- Job: bottom half of the case of a countertop ultrasonic cleaner. It carries the mains board and is gripped to lift and tip the unit.
- Datum: bench level, case centre, y to the rear.
- Upper shell: seam outline 207 x 172 mm, about 51 mm up at mid-length and 43 mm at the rear, dipping at the front below a panel whose tip is 50 mm up.
- Tank carrier: four posts end at z 62, at x ±31.5, y −71.5 and 74.5, piloted for 2.9 mm screws driven from below.
- Power board: 90 x 110 x 1.6 mm, centred, underside at z 11, 2.2 mm screws at (±40, ±50).
- Cord bush: 12 mm hole with flats 10.8 mm apart, at the rear, z 15.
- Four plug-in feet for 8.6 mm holes hold the floor at z 3.
- Four sets of leads, 1.2 to 2.3 mm, must stay put.
- 115 N downward; splashes; some watts of heat. Live parts inside.
- 60,000 a year.

The shell surrounds mains parts, so it is flame-retardant ABS, injection moulded with 2.5 mm walls and parted at the seam. Only the cord hole needs a slide. The hole lies in a niche, which keeps the bush inside the outline.

Four hollow towers rise to the carrier's posts and take the load from above, under 29 N each if shared evenly. Their 8.6 mm bores let the screws in from below, and the front pair then takes two feet. The rear feet sit 90 mm apart in the floor.

A lip 2 mm high locates the upper shell. Scoops in both sides give wet fingers a hold.

Twenty-two slots of 12 x 2 mm let out heat and water. A fence 6 mm high between each row and the board stops low splashes. Four forks, with slots 0.2 mm narrower than their leads, grip the wiring.

The model, in CadQuery:

```python
"""Lower shell."""

import math
import cadquery as cq

WALL, DRAFT = 2.5, 1
BASE, RIM, BASE_R = 3, 102, 7
FLOOR = BASE + WALL
UPPER = ((40, 85.9, 105.4, 101.6), (56, 85.7, 104.8, 100.7), (72, 83.3, 102.2, 98.5), (87, 78.3, 96.8, 94.3), (RIM, 70.8, 89.2, 87.8))
LOWER = ((BASE, 74.5, 92.8, 90), (16, 79.7, 99.3, 95.3), (29, 83.3, 103.4, 99.1), (42, 85.3, 105, 101.4), (56, 86, 105.4, 101.8))
REAR_FULLNESS = 0.7  # the plan is an ellipse in front and squarer behind
SEAM = ((-135, 50.3, 13.4), (0, 51.3, 0), (135, 38.6, 1.4))  # y, z, dip under the panel
DIP_W = 43
LIP_H = 2
LIP_IN = 1.2
SCOOP, SCOOP_Y = ((2, 69, 116, 100), (15, 77.3, 126, 100), (28, 85, 130, 100)), 18  # back of the finger scoops
ARCH_AT, ARCH = (-20, -4), (50, 28.5)  # their outline from the side
VENT, VENT_X, VENT_PITCH, VENTS = (12, 2), 55, 6, 11
RIB, FENCE_X, FENCE_H = 1.5, 47, 6  # fences keep splashes from the vents off the power board
CLIP, CLIP_Z = (10, 12), 11.5  # forks that grip the leads: width and height, floor of the slot
CLIPS = {"cut-out": (-VENT_X, 15, 1.5), "disc": (VENT_X, -3, 1.5), "control": (0, -72, 1.2), "earth": (19, 80, 2.3)}  # x, y, lead's diameter
CORD_Y, CORD_Z, NICHE, NICHE_WALL = 86, 15, (22, 25), 2.2  # cord niche
BUSH_HOLE = 12
BUSH_FLATS = 10.8
BATH_Y = 1.5
POSTS, POST_Z = [(x, BATH_Y + y) for x in (-31.5, 31.5) for y in (-73, 73)], 62  # screw posts
CLEAR = 3.3
SMALL_BOSS_D = 4.8
SMALL_PILOT = 1.85
TOWER_BORE, TOWER_WALL = 8.6, 1.6
REAR_FEET = [(x, 61) for x in (-45, 45)]  # as far apart as the floor allows
POWER, POWER_Z = (90, 110), 11
POWER_SCREWS = [(x * (POWER[0] / 2 - 5), y * (POWER[1] / 2 - 5)) for x in (-1, 1) for y in (-1, 1)]


def lean(height, angle=DRAFT):
    return height * math.tan(math.radians(angle))


def plan(z, half, front, rear):
    points = []
    for k in range(32):
        c, s = math.sin(-k * math.pi / 16), math.cos(k * math.pi / 16)
        n = 2 + REAR_FULLNESS * ((1 + s) / 2) ** 2
        r = (abs(c) ** n + abs(s) ** n) ** (-1 / n)
        points.append(cq.Vector(half * r * c, (rear if s > 0 else front) * r * s, z))
    return cq.Wire.assembleEdges([cq.Edge.makeSpline(points, periodic=True, parameters=list(range(33)))])


def egg(rows, inset=0):
    """The smooth body through the rows, or one that lies so far inside it."""
    plans = []
    for k, row in enumerate(rows):
        a, b = rows[max(k - 1, 0)], rows[min(k + 1, len(rows) - 1)]
        plans.append(plan(row[0], *(row[i] - inset * math.hypot(1, (b[i] - a[i]) / (b[0] - a[0])) for i in (1, 2, 3))))
    return cq.Workplane(obj=cq.Solid.makeLoft(plans))


def below_seam(rise=0):
    sections = []
    for y, z, dip in SEAM:
        z += rise
        section = (
            cq.Workplane("XZ", origin=(0, y, 0))
            .spline(
                [(x * DIP_W, z - share * dip) for x, share in ((-1, 0), (-0.56, 0.7), (0, 1), (0.56, 0.7), (1, 0))],
                tangents=[(1, 0), (1, 0)],
            )
            .lineTo(130, z)
            .lineTo(130, -40)
            .lineTo(-130, -40)
            .lineTo(-130, z)
            .close()
        )
        sections.append(section.val())
    return cq.Workplane(obj=cq.Solid.makeLoft(sections))


def block(x, y, z, size, height, taper=DRAFT):
    """A drafted block that stands on x, y, z."""
    narrowing = 2 * lean(height, taper)
    return (
        cq.Workplane(origin=(x, y, z))
        .rect(*size)
        .workplane(offset=height)
        .rect(size[0] - narrowing, size[1] - narrowing)
        .loft()
    )


def boss(d, pilot, height):
    """A screw boss along +z from its mouth."""
    outside = cq.Solid.makeCone(d / 2, d / 2 + lean(height, 0.6), height)
    bore = cq.Solid.makeCone(pilot / 2, pilot / 2 - lean(height, 0.6), height)
    return cq.Workplane(obj=outside).cut(cq.Workplane(obj=bore))


def tub(inset):
    """The lower shell's outside, or what lies so far inside it."""
    scoops = (
        cq.Workplane("YZ")
        .center(*ARCH_AT)
        .ellipse(ARCH[0] + inset, ARCH[1] + inset)
        .extrude(100, both=True)
        .cut(egg(SCOOP, inset).translate((0, SCOOP_Y, 0)))
    )
    body = egg(LOWER, inset)
    if inset:
        body = body.cut(cq.Workplane().box(300, 300, 2 * (BASE + inset)))
    body = body.faces("<Z").edges().fillet(BASE_R - inset)
    skin = inset / WALL * NICHE_WALL
    niche = block(0, CORD_Y + 20 - lean(CORD_Z), 0, (NICHE[0] + 2 * skin, 40 + 2 * skin), NICHE[1] + skin)
    return body.cut(scoops).cut(niche)


def bush_hole(z0, z1):
    plane = cq.Workplane("XZ", origin=(0, CORD_Y + z0, CORD_Z))
    flats = plane.rect(BUSH_HOLE + 1, BUSH_FLATS).extrude(z0 - z1)
    return cq.Workplane("XZ", origin=(0, CORD_Y + z0, CORD_Z)).circle(BUSH_HOLE / 2).extrude(z0 - z1).intersect(flats)


tower, narrowing = POST_Z - BASE, lean(POST_Z - BASE, 0.6)
shell = tub(0).intersect(below_seam())
shell = shell.union(egg(UPPER, LIP_IN).intersect(below_seam(LIP_H)).cut(below_seam(-0.5)))
shell = shell.cut(tub(WALL))

for x, y in POSTS:  # screw towers
    outside = cq.Solid.makeCone(
        TOWER_BORE / 2 + TOWER_WALL, TOWER_BORE / 2 + TOWER_WALL - narrowing, tower - 1, cq.Vector(x, y, BASE + 1)
    )
    bore = cq.Solid.makeCone(TOWER_BORE / 2, TOWER_BORE / 2 - narrowing, tower - WALL, cq.Vector(x, y, BASE))
    screw = cq.Workplane(origin=(x, y, BASE)).circle(CLEAR / 2).extrude(tower)
    shell = shell.union(cq.Workplane(obj=outside)).cut(cq.Workplane(obj=bore)).cut(screw)

power_boss = boss(SMALL_BOSS_D, SMALL_PILOT, POWER_Z - FLOOR).rotate((0, 0, 0), (1, 0, 0), 180)
for x, y in POWER_SCREWS:
    shell = shell.union(power_boss.translate((x, y, POWER_Z)))

for side in (-1, 1):
    shell = shell.union(block(side * FENCE_X, 0, FLOOR, (RIB, POWER[1]), FENCE_H))

for x, y, d in CLIPS.values():
    shell = shell.union(block(x, y, FLOOR, (CLIP[0], RIB), CLIP[1], 0.6))
    shell = shell.cut(block(x, y, CLIP_Z, (d - 0.2, 2 * RIB), CLIP[1], -0.6))

vents = cq.Workplane().rarray(2 * VENT_X, VENT_PITCH, 2, VENTS).slot2D(*VENT).extrude(FLOOR + 1)
feet = cq.Workplane().pushPoints(REAR_FEET).circle(TOWER_BORE / 2).extrude(FLOOR + 1)
shell = shell.cut(vents).cut(feet).cut(bush_hole(-4, 1))

result = shell
```
